Above the melting zone of a 3D printer's head, the filament must stay cool and stiff. This part takes up the heat that creeps upward, gives it to a fan's air, and is also the body by which the hot end is held.

From its top face down:

- A clamp grips a groove 12 mm across and 6 mm high, below a collar 3.7 mm high. The neck is 16 mm across.
- A push fitting with an M6 thread 5 mm long screws into the top.
- A 4 mm plastic tube passes down to the heat break.
- The heat break's 9 mm collar seats 28.5 mm down. Its M6 end reaches 9 mm inside.
- Below the neck, a duct leaves a room 23.4 mm across.
- Heat to remove: about 4 W. Three a year.

All the interfaces share one axis, so the sink is turned from 6061-T6 bar, which conducts well and threads cleanly.

The neck takes 12 mm of the length: the 3.7 mm collar, the 6 mm groove and a lower collar of 2.3 mm. The other 16.5 mm holds six fins, 22 mm across and 1.25 mm thick with gaps of 1.5 mm. They stay 0.7 mm inside the duct. Faces and rims give about 4,300 mm². At an assumed 40 W/m²K in the fan's air, 4 W warms them by some 23 K, which is to be tested.

The core between the fins is 9 mm, the same as the heat break's collar, which leaves 1.5 mm of wall round its M6 thread. That thread is 10 mm deep, so the collar seats before the thread runs out. The upper M6 is 6 mm deep. Between the two, a 4.2 mm bore guides the tube.

The part in FreeCAD (millimetres):

```python
"""Heat sink. It stands on z = 0, the face against which the heat break's collar seats; the top face, from which the brief measures, is at z = 28.5."""

import FreeCAD as App
import Part
from FreeCAD import Vector

LEAD_IN = 0.3
NECK_D, GROOVE_D, COLLAR, GROOVE_H, LOWER_COLLAR = 16, 12, 3.7, 6, 2.3
FIN_D, FIN_ROOT, FINS, FIN_T, FIN_GAP = 22, 9, 6, 1.25, 1.5
SINK_L = COLLAR + GROOVE_H + LOWER_COLLAR + FINS * (FIN_T + FIN_GAP)
TUBE_BORE = 4.2
FITTING_SEAT = 6
TAP_LEAD = 2.5
SINK_THREAD = 10
HOT_THREAD = 6
UP = Vector(0, 0, 1)
DOWN = Vector(0, 0, -1)


def lead_in(point, way, diameter):
    """The chamfer at a hole's mouth."""
    return Part.makeCone(diameter / 2 + LEAD_IN, diameter / 2, LEAD_IN, point, way)


bottom = Vector(0, 0, 0)
top = Vector(0, 0, SINK_L)

sink = Part.makeCylinder(FIN_ROOT / 2, SINK_L)
bodies = [Part.makeCylinder(FIN_D / 2, FIN_T, Vector(0, 0, k * (FIN_T + FIN_GAP))) for k in range(FINS)]
bodies += [
    Part.makeCylinder(NECK_D / 2, COLLAR, Vector(0, 0, SINK_L - COLLAR)),
    Part.makeCylinder(GROOVE_D / 2, COLLAR + GROOVE_H, Vector(0, 0, SINK_L - COLLAR - GROOVE_H)),
    Part.makeCylinder(NECK_D / 2, LOWER_COLLAR, Vector(0, 0, SINK_L - COLLAR - GROOVE_H - LOWER_COLLAR)),
]
sink = sink.multiFuse(bodies).removeSplitter()

holes = [
    Part.makeCylinder(TUBE_BORE / 2, SINK_L),
    Part.makeCylinder(HOT_THREAD / 2, SINK_THREAD),  # M6
    Part.makeCylinder(5 / 2, SINK_THREAD + TAP_LEAD),
    Part.makeCylinder(HOT_THREAD / 2, FITTING_SEAT, Vector(0, 0, SINK_L - FITTING_SEAT)),  # M6
    Part.makeCylinder(5 / 2, FITTING_SEAT + TAP_LEAD, Vector(0, 0, SINK_L - FITTING_SEAT - TAP_LEAD)),
    lead_in(bottom, UP, HOT_THREAD),
    lead_in(top, DOWN, HOT_THREAD),
]
for hole in holes:
    sink = sink.cut(hole)

result = sink.removeSplitter()
Part.show(result)
```
